A drone's folding propeller blade is moulded in glass-filled nylon and swings on a post. At 4,500 rpm it pulls outward with 6 kN, more than its nylon eye should carry alone. Design the insert that takes this pull to the pivot.

Origin: the pivot's axis at mid-thickness, x along the blade.

1. A bronze bush, 17 mm outside and 10 mm long, is pressed into the insert at the origin.
2. The insert must lie wholly inside the nylon. The eye is 38 mm across and 10 mm thick. The blade beyond it is at least 5.7 mm thick near its middle out to x = 57. From x = 34 to there its pitch grows from 2 to 9 degrees, and its middle rises about 1.5 mm.
3. The nylon must not be able to slide off it.
4. Blades get wet and are folded daily.
5. The need is 3,200 a year.

A flat plate fits between the blade's two faces. At 3 mm thick it still has nylon on both sides, though only about 0.5 mm under the tip, where the blade already twists and rises. It is cut from 7075-T6 by water jet, as a laser's melted edge would hold fine cracks that can grow under the blade's pull. Left bare, it would corrode against the bronze once water creeps in along the bush. So the bore is reamed to 16.97 mm, and the plate is then anodised all over and sealed before the bush goes in; a film 10 µm thick brings the bore to 16.96 mm for a press fit on the bush. The model below has that finished bore.

The heel is a 34 mm disc, which leaves a 2 mm ring of nylon round it in the eye. Beside the bore the metal is 17 mm wide in all, so 6,000 N / (17 x 3 mm²) gives about 118 MPa.

From there it tapers to a 6 mm round tip, centred 40 mm out, as the load in it falls along the way.

Four 5 mm holes let the nylon run through and lock. If those plugs alone carried the pull, in double shear over 157 mm², they would see 38 MPa; the nylon behind the heel shares it.

The model, in build123d:

```python
"""Blade tang."""

import functools
import math
from build123d import *

ROOT_BORE = 17
TANG_D, TANG_T, TANG_TIP, TANG_TIP_D, TANG_BORE = 34, 3, 40, 6, ROOT_BORE - 0.04  # the bore is reamed to 16.97, then anodised 10 µm thick and sealed, which keeps the bronze bush from corroding it
TANG_KEYS, TANG_KEY_D = [(14, -6), (14, 6), (22, 0), (30, 0)], 5  # the nylon runs through them


@functools.cache
def make_blade_tang():
    """Moulded into the root with its bush, it takes the blade's pull to the post: 3.4 kN in hover, 6 kN at full speed."""
    lean = math.degrees(math.asin((TANG_D - TANG_TIP_D) / 2 / TANG_TIP))
    heel, toe = [Vector(x, 0) + Vector(0, d / 2).rotate(Axis.Z, -lean) for x, d in ((0, TANG_D), (TANG_TIP, TANG_TIP_D))]
    with BuildPart() as part:
        with BuildSketch():
            Circle(TANG_D / 2)
            Polygon((heel.X, -heel.Y), (toe.X, -toe.Y), toe, heel, align=None)
            with Locations((TANG_TIP, 0)):
                Circle(TANG_TIP_D / 2)
            Circle(TANG_BORE / 2, mode=Mode.SUBTRACT)
            with Locations(*TANG_KEYS):
                Circle(TANG_KEY_D / 2, mode=Mode.SUBTRACT)
        extrude(amount=TANG_T / 2, both=True)
    return part.part


result = make_blade_tang()
```
